A camera's pan shaft turns in two 6804 bearings (20 × 32 × 7) in one aluminium housing with a bore of 32.02 mm. The bearings' facing sides are 23.5 mm apart. This part stands on the lower bearing's outer ring and backs a wave spring that pushes the upper outer ring away with 90 N; the spring takes up 2 mm of that height and measures 25 to 31.7 mm across.

Inside it, a sleeve of 23 mm diameter turns with the shaft and must not be touched. The place is sealed and dry. One camera needs one, so 100 are made a year.

Its length follows from the gap: 23.5 − 2 = 21.5 mm. If it were longer, the spring would be squeezed too far and the preload would rise.

I turn it from 6061 tube. Steel isn't needed, as 90 N on 161 mm² is only 0.6 MPa, and aluminium expands with the housing. The outside is 31.9 mm, so it slides in by hand and still stands straight in the bore.

The bore is 28.5 mm. That keeps the pressure on the outer ring, supports the outer part of the spring and leaves 2.7 mm all round the turning sleeve. Small chamfers of 0.3 mm on the outer edges keep it from scraping the bore on the way in.

CAD program (FreeCAD, mm):

```python
"""Bearing spacer."""

import FreeCAD as App
import Part
from FreeCAD import Vector

CAP_TOP = 104
CAP_ROOF = 14
PAN_BEARING = (20, 32, 7)
HOUSING_L = 38
HOUSING_PILOT = 7
HOUSING_TOP = CAP_TOP - CAP_ROOF + HOUSING_PILOT
HOUSING_Z = HOUSING_TOP - HOUSING_L
PAN_FLOAT = 0.5
WAVE_GAP = 2
PAN_SHOULDER = HOUSING_TOP - PAN_FLOAT
PAN_SPAN = PAN_SHOULDER - HOUSING_Z - 2 * PAN_BEARING[2]  # between the bearings


d, length = PAN_BEARING[1] - 0.1, PAN_SPAN - WAVE_GAP
spacer = Part.makeCylinder(d / 2, length)
rims = [e for e in spacer.Edges if isinstance(e.Curve, Part.Circle)]
spacer = spacer.makeChamfer(0.3, rims)
spacer = spacer.cut(Part.makeCylinder(28.5 / 2, length + 2, Vector(0, 0, -1)))

result = spacer
Part.show(result)
```
